At the head of a chip conveyor, chips drop off the floor and fall through an open chute into a bin. This piece closes the trough's end above that opening and carries the chute.

Heights are from the trough's underside at the inlet, widths from its centre line. The side plates' inner faces are at ±112 mm. Their top edges are folded inwards with an inside radius of 3, and form ledges from z 417 to 420 that reach in to ±80. A flat cover is screwed down on them at z 420 and has to lie flat. The discharge must stay open below z 240.

The chute hangs on a plate against the outside, by three M5 screws at 0 and ±95, z 255. Together they weigh about 1 kg. The screws are driven from outside and should need no second spanner. The trough ends at y 1220 from its tail, and the blades sweep as far as y 1200.

Splashed coolant and flying chips strike the inside. 300 are wanted each year.

A flat plate is enough here: it only has to close a rectangle and hold about 1 kg of chute. It is laser-cut from 3 mm S235, welded in and painted with the trough.

The main part is 224 wide and 177 high, so it fills the space between the side plates up to the underside of their ledges. Its top corners have a radius of 3, to sit in the folds. Between the ledges a tongue 159 wide rises further, with 0.5 mm of play at each side. It stops 0.3 mm below the cover, so it closes the gap but can't lift the cover off its ledges.

Three 7 mm holes, 15 mm above the lower edge, take the pilots of M5 weld nuts. The nuts sit on the inside and stay put when the chute is unscrewed. They stand in about 3 mm, and the blades pass well clear of them.

The part in FreeCAD (millimetres):

```python
"""End wall. Closes the head and takes the weld nuts of the apron, the plate on which the chute hangs; between the ledges it rises to the cover.
Drawn lying flat: Y runs up from the lower edge, at z 240 in the trough, and Z runs inward from the outer face, at the trough's y 1220."""

import FreeCAD as App
import Part
from FreeCAD import Vector

WIDTH = 230
WALL = 3
HALF = WIDTH / 2
INSIDE = HALF - WALL
HEAD_TOP = 420
HEAD_FLOOR = 240
LEDGE = 35
TONGUE_PLAY, TONGUE_DROP = 0.5, 0.3  # of the end wall, beside the ledges and under the cover
COVER_THREAD = 5
NUT_PILOT = {5: 7, 10: 12.5}
APRON_SCREWS = (-95, 0, 95)
APRON_SCREW_Z = 255

height = HEAD_TOP - WALL - HEAD_FLOOR
plate = Part.makeBox(2 * INSIDE, height, WALL, Vector(-INSIDE, 0, 0))
corners = [
    e for e in plate.Edges
    if abs(e.CenterOfMass.y - height) < 0.01 and abs(e.CenterOfMass.z - WALL / 2) < 0.01
]
plate = plate.makeFillet(WALL, corners)

tongue_width = WIDTH - 2 * (LEDGE + TONGUE_PLAY)
tongue = Part.makeBox(tongue_width, HEAD_TOP - HEAD_FLOOR - TONGUE_DROP, WALL, Vector(-tongue_width / 2, 0, 0))
part = plate.fuse(tongue).removeSplitter()

for x in APRON_SCREWS:
    part = part.cut(Part.makeCylinder(NUT_PILOT[COVER_THREAD] / 2, WALL, Vector(x, APRON_SCREW_Z - HEAD_FLOOR, 0)))

result = part
Part.show(result)
```
